This is the forearm of a six-axis arm carrying 7 kg, and it joins the roll gear to a bending wrist. With the wrist's cross axis as datum, the roll gear's 92 mm flange seats 190 mm behind (pilot 70, twelve M3 on 84), and a seal ring with a 94 mm spigot seats 214 mm behind; the wrist is 82 mm wide and 106 across and bends 120° each way, between a gear barrel of 66 mm and a bearing cartridge of 68 mm, both seated 49 mm from the middle. Two 40 mm square motors, 115 long, lie across it 126 mm behind the axis, 22 above and below the middle, facing opposite ways at 44 mm out; side covers seat at 52 mm, cables enter through the roll gear, and an M16 signal socket and two M6 air outlets sit on top. Peak torques are 52 N m in roll and 44 in bend; 200 a year, in cardboard dust.

One body has to hold a gear at the back, two motors in the middle and a fork in front, all in line. At 200 a year I cast it in A356 in sand, on its side, with one core for the motor bay and one for the fork.

The bay is 91 mm long and 98 high and open at both sides, so each motor goes in from its own side onto two pads cast on the bay's wall. An 11 mm wall behind the roll gear's seat closes the bay and takes the 52 N m.

The fork is 86 mm wide inside, 2 mm clear of the wrist on each side. Its crotch opens at about 60° above and below, starting 58 mm behind the axis, so that the wrist's nose can swing to 120°. Both cheeks are bored in one set-up, because the gear and the far bearing share that axis.

Pads on top take the tool's signal socket and air outlets. They are cored from below to 7 mm, so that they don't shrink into a hollow.

The part in build123d (millimetres):

```python
"""Forearm."""

import math
from functools import cache
from typing import NamedTuple
from build123d import *

X, Y, Z = Vector(1, 0, 0), Vector(0, 1, 0), Vector(0, 0, 1)
FOREARM = 470
LEAD = 0.5  # lead-in chamfer
STOCK, DRAFT = 2.5, 1.2  # on the faces of sand castings
PITCH = {3: 0.5, 4: 0.7, 5: 0.8, 6: 1, 8: 1.25, 16: 1.5}


class Holes(NamedTuple):
    """Like holes whose mouths look along out. kind: clear, flat, tap, tap through, ream or ream through; sink: a counterbore's width and depth."""

    at: list
    out: Vector
    d: float
    depth: float
    kind: str = "clear"
    sink: tuple = (0, 0)


class Seat(NamedTuple):
    """A machined round seat; was is the hole that is there before, lead its chamfer."""

    at: tuple
    out: Vector
    d: float
    depth: float
    was: float = 0
    lead: float = LEAD


class Reducer(NamedTuple):
    """A hollow strain wave unit. Z = 0 is the face on which its flange seats; the pilot lies below, the inner ring's face at height."""

    size: int
    ratio: int
    flange_d: float
    flange_t: float
    flange_pcd: float
    pilot_d: float
    pilot_t: float
    ring_d: float
    ring_pcd: float
    height: float
    spigot_d: float
    screw: int
    shaft_d: float
    bore: float
    shaft_end: float
    grams: float


class Belt(NamedTuple):
    pitch: float
    width: float
    length: float
    driver: int
    driven: int

    def tip(self, teeth):
        """Outside radius of a pulley."""
        return round(teeth * self.pitch / math.tau - {3: 0.38, 5: 0.57}[self.pitch], 2)

    @property
    def centres(self):
        free = self.length - (self.driver + self.driven) * self.pitch / 2
        return round((free + math.sqrt(free**2 - 2 * ((self.driven - self.driver) * self.pitch / math.pi) ** 2)) / 4, 1)


def facing(at, out):
    """The plane through a point that looks along out."""
    return Plane(at, x_dir=Z if abs(out.X) > 0.9 else X, z_dir=out)


def bolt_ring(centre, out, pcd, count, start=0):
    return [facing(centre, out).from_local_coords(p.position) for p in PolarLocations(pcd / 2, count, start).local_locations]


def ring_holes(centre, out, pcd, count, d, depth, kind="clear", start=0, sink=(0, 0)):
    return Holes(bolt_ring(centre, out, pcd, count, start), out, d, depth, kind, sink)


BOTH = (-1, 1)
GEAR4 = Reducer(20, 50, 92, 14, 84, 70, 6, 75, 62, 34, 50, 3, 28, 21, 63, 1380)
FLANGE_SCREWS = 12
BELT5 = Belt(3, 6, 354, 25, 40)
BELT6 = Belt(3, 6, 330, 25, 25)
CLIP_ASIDE = 20
CLIP_WALL = 3
LARGE_CLIP_D, CLIP_D, SMALL_CLIP_D = 18, 16, 12  # their cushions squeeze bundles of 14, 12 and 8 lines, which pack no closer than 19, 16.6 and 12.7
CONDUIT_CLIP_D = 24
CLIP_HIGH = {d: d / 2 + CLIP_WALL for d in (LARGE_CLIP_D, CLIP_D, SMALL_CLIP_D, CONDUIT_CLIP_D)}
ORIGIN_PIN = 4  # a gauge pin through two reamed holes holds a wrist axis at its zero while the encoder is set
ELBOW_FRONT = 236
FRONT_PLATE_T = 10
FRONT_FACE = ELBOW_FRONT + FRONT_PLATE_T
J4_ORIGIN_AT = Vector(0, 27, 47)  # through front plate and seal ring into the forearm
FOREARM_BACK, FOREARM_RIM, CHEEK_Y, CHEEK_R, ROOT_HALF = -214, 52, 43, 57, 54
J4_SEAT = FRONT_FACE + GEAR4.height - FOREARM
RECESS_D, ROOT_WALL, BAY_END, BAY_HALF = 94, 11, -88, 49
SEAL_RING_D = 120
SEAL_RING_TAPS = ring_holes((FOREARM_BACK, 0, 0), -X, SEAL_RING_D - 12, 4, 3, 7, "tap", 45)
CROTCH = [(-58, 12), (-92, 70)]  # the fork opens along this line, so that the wrist can bend 120 degrees
MOTOR_OFF, MOTOR_FACE_Y, POST_SPAN, POST_OFF = 22, 44, 58, 19
J5_MOTOR_X, J6_MOTOR_X = (-round(math.sqrt(b.centres**2 - MOTOR_OFF**2), 1) for b in (BELT5, BELT6))
WRIST_MOTOR_TAPS = [Holes([(x + i * POST_SPAN / 2, s * MOTOR_FACE_Y, -s * (MOTOR_OFF + POST_OFF)) for i in BOTH], Y * s, 4, 9, "tap") for x, s in ((J5_MOTOR_X, 1), (J6_MOTOR_X, -1))]
SIDE_SCREWS = [(-203, -45), (-203, 45), (-60, -50), (-60, 50), (51, 0)]
SIDE_TAPS = [Holes([(x, s * FOREARM_RIM, z) for x, z in SIDE_SCREWS], Y * s, 3, 6, "tap") for s in BOTH]
J5_BARREL_D = 66
J5_FLANGE_D = 82
J5_SEAT_Y = 49
J5_FLANGE_TAPS = ring_holes((0, J5_SEAT_Y, 0), Y, 74, 8, 3, J5_SEAT_Y - CHEEK_Y, "tap through", 22.5)
CARTRIDGE_D = 68
CARTRIDGE_PCD = 75
CARTRIDGE_TAPS = ring_holes((0, -J5_SEAT_Y, 0), -Y, CARTRIDGE_PCD, 4, 3, J5_SEAT_Y - CHEEK_Y, "tap through", 45)
J5_ORIGIN_Z = 47
ANCHOR_X, ANCHOR_Y, ANCHOR_W = -169, -CLIP_HIGH[SMALL_CLIP_D], 13
ANCHOR_TAP, FOREARM_EARTH_TAP = (Holes([(ANCHOR_X + x, ANCHOR_Y, z)], Y, 4, ANCHOR_W - STOCK, "tap through") for x, z in ((2, -CLIP_ASIDE), (0, -34)))
TOP_PAD_Z, TOP_PAD_T = 58, 7  # the pads are cored from below to the wall's thickness
OUTLET_TAP = Holes([(-130, 0, TOP_PAD_Z)], Z, 16, TOP_PAD_T, "tap through")
AIR_TAPS = Holes([(-171, y, TOP_PAD_Z) for y in (-7, 7)], Z, 6, TOP_PAD_T, "tap through")
FOREARM_FACES = [((FOREARM_BACK, 0, 0), -X), ((0, FOREARM_RIM, 0), Y), ((0, -FOREARM_RIM, 0), -Y)]
FOREARM_SEATS = [
    Seat((FOREARM_BACK, 0, 0), -X, RECESS_D, J4_SEAT - FOREARM_BACK, GEAR4.pilot_d - 6),
    Seat((J4_SEAT, 0, 0), -X, GEAR4.pilot_d, ROOT_WALL + 1, GEAR4.pilot_d - 6),
    Seat((0, FOREARM_RIM, 0), Y, J5_FLANGE_D + 2, FOREARM_RIM - J5_SEAT_Y, J5_BARREL_D - 8, 0),
    Seat((0, J5_SEAT_Y, 0), Y, J5_BARREL_D, 7, J5_BARREL_D - 8),
    Seat((0, -FOREARM_RIM, 0), -Y, J5_FLANGE_D + 2, FOREARM_RIM - J5_SEAT_Y, J5_BARREL_D - 8, 0),
    Seat((0, -J5_SEAT_Y, 0), -Y, CARTRIDGE_D, 7, J5_BARREL_D - 8),
    *(Seat(Vector(p) + h.out * 10, h.out, 18, 10, 0, 0) for h in WRIST_MOTOR_TAPS for p in h.at),
    *(Seat((h.at[0][0], 0, TOP_PAD_Z + 4), Z, 34, 4, 0, 0) for h in (OUTLET_TAP, AIR_TAPS)),
    *(Seat(Vector(h.at[0]) + Y * 4, Y, d, 4, 0, 0) for h, d in ((ANCHOR_TAP, 22), (FOREARM_EARTH_TAP, 16))),
]
J4_FLANGE_TAPS = ring_holes((J4_SEAT, 0, 0), -X, GEAR4.flange_pcd, FLANGE_SCREWS, 3, 7, "tap")
FOREARM_ORIGINS = [Holes([X * FOREARM_BACK + J4_ORIGIN_AT], -X, ORIGIN_PIN, 6, "ream"), Holes([(0, FOREARM_RIM, J5_ORIGIN_Z)], Y, ORIGIN_PIN, FOREARM_RIM - CHEEK_Y, "ream through")]
FOREARM_HOLES = [J4_FLANGE_TAPS, SEAL_RING_TAPS, J5_FLANGE_TAPS, CARTRIDGE_TAPS, OUTLET_TAP, AIR_TAPS, ANCHOR_TAP, FOREARM_EARTH_TAP, *SIDE_TAPS, *WRIST_MOTOR_TAPS, *FOREARM_ORIGINS]


def turned(profile, plane=Plane.XY):
    """A solid of revolution about the plane's normal, from (radius, height) corners."""
    outline = Wire.make_polygon([(r, 0, z) for r, z in profile])
    return Solid.revolve(Face(outline), 360, Axis.Z).transform_shape(plane.reverse_transform)


def rod(at, out, d, length, end_d=None):
    return turned([(0, 0), (d / 2, 0), ((end_d or d) / 2, length), (0, length)], facing(at, out))


def pilot_drill(holes):
    """Diameter and full depth of the drill that goes before a tap or reamer."""
    if holes.kind.startswith("tap"):
        return round(holes.d - PITCH[holes.d], 2), holes.depth + 3 * PITCH[holes.d]
    return holes.d - 0.2, holes.depth + 1


def drill(*groups):
    for holes in groups:
        r, (sink_d, sink_depth) = holes.d / 2, holes.sink
        profile = [(0, 0), *([(sink_d / 2, 0), (sink_d / 2, -sink_depth)] if sink_d else []), (r, -sink_depth), (r, -holes.depth)]
        if holes.kind in ("tap", "ream"):
            d, depth = pilot_drill(holes)
            profile += [(d / 2, -holes.depth), (d / 2, -depth), (0, -depth - d / 2 * math.tan(math.radians(20)))]
        else:
            profile += [(0, -holes.depth)]
        add([turned(profile, facing(p, holes.out)) for p in holes.at], mode=Mode.SUBTRACT)


def bore(*seats):
    for seat in seats:
        mouth = [(seat.d / 2 + seat.lead, 0), (seat.d / 2, -seat.lead)] if seat.lead else [(seat.d / 2, 0)]
        add(turned([(0, 0), *mouth, (seat.d / 2, -seat.depth), (0, -seat.depth)], facing(seat.at, seat.out)), mode=Mode.SUBTRACT)


def face_off(at, out):
    add(rod(at, out, 2000, 500), mode=Mode.SUBTRACT)


def ridge(at, out):
    """Ends a pattern in a low roof, which draws from the parting y = 0 both ways."""
    for side in BOTH:
        face_off(at, (out + Y * side * math.tan(math.radians(DRAFT))).normalized())


def hull(*circles):
    """The face that a band closes round circles (x, y, radius), which are listed anticlockwise."""
    spans = []
    for (x0, y0, r0), (x1, y1, r1) in zip(circles, circles[1:] + circles[:1]):
        spans.append(math.atan2(y1 - y0, x1 - x0) - math.acos((r0 - r1) / math.hypot(x1 - x0, y1 - y0)))
    arcs = []
    for (x, y, r), a, b in zip(circles, spans[-1:] + spans, spans):
        turn = (b - a) % math.tau
        arcs.append([(x + r * math.cos(a + turn * k / 2), y + r * math.sin(a + turn * k / 2)) for k in range(3)])
    return Face(Wire([e for p, q in zip(arcs, arcs[1:] + arcs[:1]) for e in (Edge.make_three_point_arc(*p), Edge.make_line(p[2], q[0]))]))


def oblong(x0, x1, y0, y1, r):
    return hull((x0 + r, y0 + r, r), (x1 - r, y0 + r, r), (x1 - r, y1 - r, r), (x0 + r, y1 - r, r))


def across(outline, levels):
    """A loft along Y through side views: outline(*sizes) at each level (y, *sizes)."""
    return Solid.make_loft([Plane.XZ.offset(-y) * outline(*sizes).outer_wire() for y, *sizes in levels], ruled=len(levels) == 2)


def both_sides(outline, levels):
    half = across(outline, levels)
    return half.fuse(half.mirror(Plane.XZ))


def drafted(x0, x1, z0, z1, r, y0, y1, slope=0.035):
    """A block with round corners that narrows from y0 to y1."""
    return across(lambda k: oblong(x0 + k, x1 - k, z0 + k, z1 - k, r - k), [(y0, 0), (y1, slope * abs(y1 - y0))])


def forearm_side(inset, back=FOREARM_BACK):
    """Side view of the forearm and its covers."""
    corner = 13
    return hull((back + corner, corner - ROOT_HALF, corner - inset), (0, 0, CHEEK_R - inset), (back + corner, ROOT_HALF - corner, corner - inset))


@cache
def forearm_skin():
    with BuildPart() as skin:
        add(both_sides(lambda k: forearm_side(k, FOREARM_BACK - STOCK), [(0, -2), (FOREARM_RIM + STOCK, 0.1)]))
        for holes in (OUTLET_TAP, AIR_TAPS):
            add(rod((holes.at[0][0], 0, TOP_PAD_Z - 5), Z, 36, 5 + STOCK, 29))
    return skin.part


@cache
def forearm_core():
    bay, (tip, _), out = J4_SEAT + ROOT_WALL, CROTCH[0], FOREARM_RIM + STOCK
    with BuildPart() as core:
        extrude(Plane.XZ * oblong(bay, BAY_END, -BAY_HALF, BAY_HALF, 4), out, both=True)
        extrude(Plane.XZ * hull((BAY_END, -38, 6), (tip - 13, -8, 6), (tip - 13, 8, 6), (BAY_END, 38, 6)), CHEEK_Y, both=True)
        for holes in WRIST_MOTOR_TAPS:
            for x, y, z in holes.at:
                low, high = sorted((math.copysign(abs(z) - 6, z), math.copysign(BAY_HALF + 9, z)))
                extrude(Plane.XZ.offset(-y - holes.out.Y * STOCK) * oblong(x - 6, x + 6, low, high, 5), 19, dir=-holes.out, mode=Mode.SUBTRACT)
        anchor = oblong(ANCHOR_X - ANCHOR_W / 2, ANCHOR_X + ANCHOR_W / 2, -BAY_HALF - 9, ANCHOR_W / 2 - CLIP_ASIDE, 5)
        extrude(Plane.XZ.offset(-ANCHOR_Y - STOCK) * anchor, ANCHOR_W, dir=-Y, mode=Mode.SUBTRACT)
        for side in BOTH:
            add(drafted(bay, BAY_END, -BAY_HALF, BAY_HALF, 4, side * out, side * (out + 25)))
        add([rod((holes.at[0][0], 0, TOP_PAD_Z - TOP_PAD_T), -Z, 28, 3, 39) for holes in (OUTLET_TAP, AIR_TAPS)])
        face_off((bay, 0, 0), -X)  # the hollow under the rear pad ends at the wall that carries the J4 reducer
        recess, throat = RECESS_D / 2 - 3, GEAR4.pilot_d / 2 - 3
        add(turned([(0, FOREARM_BACK - 40), (recess, FOREARM_BACK - 40), (recess, J4_SEAT - STOCK), (throat, J4_SEAT - STOCK), (throat, bay + 2), (0, bay + 2)], facing((0, 0, 0), X)))
        ridge((FOREARM_BACK - 35, 0, 0), -X)
    return core.part


@cache
def fork_core():
    (x0, z0), (x1, z1) = CROTCH
    with BuildPart() as core:
        add(both_sides(lambda k: Face(Wire.make_polygon([(x0, -z0), (x1 + k, k - z1), (90 - k, k - z1), (90 - k, z1 - k), (x1 + k, z1 - k), (x0, z0)])), [(0, 0), (CHEEK_Y, 3)]))
        for side in BOTH:
            add(rod((0, side * (CHEEK_Y - 1), 0), Y * side, J5_BARREL_D - 5, 35, J5_BARREL_D - 8))
    return core.part


skin = forearm_skin()
core = [forearm_core(), fork_core()]
faces = FOREARM_FACES
seats = FOREARM_SEATS
holes = FOREARM_HOLES

with BuildPart() as casting:
    add(skin)
    if core:
        add(core, mode=Mode.SUBTRACT)
    for at, out in faces:
        face_off(at, out)
    bore(*seats)
    drill(*holes)

result = casting.part
```
